A toy's leg drive needs a slipping clutch between a loose wheel and its axle. This part is the half fixed to the axle, and the wheel runs on it. Distances are along the axle from the face of its flange.

- Axle: 3.5 mm steel, knurled to 3.6 mm from 8.8 to 13.8 mm. This part is pushed on from the far end.
- Spring: from 0 to 6 mm, inside diameter 5.8 mm, 5.4 to 6.3 N.
- Wheel: from 6 to 10 mm, bore 5.55 mm. Its 15 face teeth rise to 10.6 mm, between radii 3.4 and 5 mm, with 45° flanks.
- The wheel must be free to move 0.6 mm toward the spring.
- Beyond 14.4 mm another wheel's teeth pass close to the axle.
- Slip torque: about 37 mN·m.
- Greased; 200,000 needed yearly.

One moulding does three jobs: clutch face, bearing for the wheel and spacer for the spring.

A 5.4 mm sleeve reaches through wheel and spring to the flange. When it is pressed home, the spring is always 6 mm long, so the slip torque does not depend on the assembler. The sleeve has slight draft and still leaves a wall of about 0.7 mm at its thin end.

The disc is 10.6 mm across and 1.3 mm thick, with 15 teeth 0.6 mm high that fit the wheel's. Behind it a 6.8 mm hub lengthens the grip and ends at 13.8 mm, 0.6 mm short of the passing wheel.

Only the last 5 mm of the bore is tight, at 3.44 mm. The rest is relieved to between 3.6 and 3.8 mm, so that the knurl passes without scraping it. Acetal takes the sliding and the slipping with little wear.

CAD program (build123d, mm):

```python
"""Ratchet. Z runs along the axle, away from its flange; z = 0 is 10 mm from the flange's face, at the roots of the wheel's face teeth."""

import math
from build123d import *

RIB_DRAFT = 0.6
WALL = 1.3
LEAD = 0.3
SEAT_L = 5
AXLE = 3.5
AXLE_PRESS = 3.44
FACE = 2.5
SHORT_HUB = 1.5
RATCHET_TEETH = 15
RATCHET_H = 0.6
RATCHET_L = 3.8
RATCHET_R = (3.4, 5)
WALK_SLEEVE = 5.4
CLUTCH_SPRING = dict(wire=0.6, outer=7, active_coils=3, free_length=9.3, fitted_length=6)  # 5.4 N, and 6.3 N over the crests: the legs slip at 37 mN m


def peg(spot, d, start, end, draft=RIB_DRAFT, at=Plane.XY, mouth=0.0, tip=0.0):
    """A round post or core pin, with a lead-in at its mouth or a chamfer at its tip."""
    r, way = d / 2, math.copysign(1, end - start)
    far = r - abs(end - start) * math.tan(math.radians(draft))
    points = [(0, start), *([(r + mouth, start), (r, start + way * mouth)] if mouth else [(r, start)]), *([(far, end - way * tip), (far - tip, end)] if tip else [(far, end)]), (0, end)]
    return at.location * Pos(*spot, 0) * Solid.revolve(Face(Wire.make_polygon([(x, 0, z) for x, z in points])), 360, Axis.Z)


def boss(spot, d, start, end, draft=RIB_DRAFT, at=Plane.XY, tip=0.0):
    add(peg(spot, d, start, end, draft, at, tip=tip))


def bore(spot, d, start, end, draft=0, at=Plane.XY, mouth=LEAD):
    add(peg(spot, d, start, end, draft, at, mouth), mode=Mode.SUBTRACT)


def ratchet_teeth(base, way, turned):
    """Face teeth with flanks of about 45 degrees."""
    step = 180 / RATCHET_TEETH
    ring = peg((0, 0), 2 * RATCHET_R[1], base, base + way * RATCHET_H, 0) - peg((0, 0), 2 * RATCHET_R[0], base - 1, base + 1, 0)
    flanks = [(2 - step, 0), (-2, RATCHET_H), (2, RATCHET_H), (step - 2, 0)]
    tooth = ring & Solid.make_loft([Wire.make_polygon([(r, r * math.tan(math.radians(a)), base + way * z) for a, z in flanks]) for r in (RATCHET_R[0] - 1, RATCHET_R[1] + 0.5)], ruled=True)
    return [tooth.moved(Rot(0, 0, turned + 2 * step * k)) for k in range(RATCHET_TEETH)]


def ratchet(sleeve_d, spring, thick, turned=0.0):
    """The face teeth's disc, and the sleeve that reaches through gear and spring to the shaft's flange."""
    with BuildPart() as disc:
        boss((0, 0), 2 * RATCHET_R[1] + 0.6, RATCHET_H, RATCHET_H + thick)
        add(ratchet_teeth(RATCHET_H, -1, turned + 180 / RATCHET_TEETH))
        boss((0, 0), sleeve_d, RATCHET_H, sleeve_end(spring), 0.55)
    return disc.part


def sleeve_end(spring):
    return -FACE - SHORT_HUB - spring["fitted_length"]


with BuildPart() as hub:
    add(ratchet(WALK_SLEEVE, CLUTCH_SPRING, WALL))
    boss((0, 0), WALK_SLEEVE + 1.4, RATCHET_H + WALL, RATCHET_L)
    bore((0, 0), AXLE_PRESS, sleeve_end(CLUTCH_SPRING), RATCHET_L, mouth=0)
    bore((0, 0), AXLE + 0.3, sleeve_end(CLUTCH_SPRING), RATCHET_L - SEAT_L, 0.55, mouth=0)  # passes the knurl

result = hub.part
```
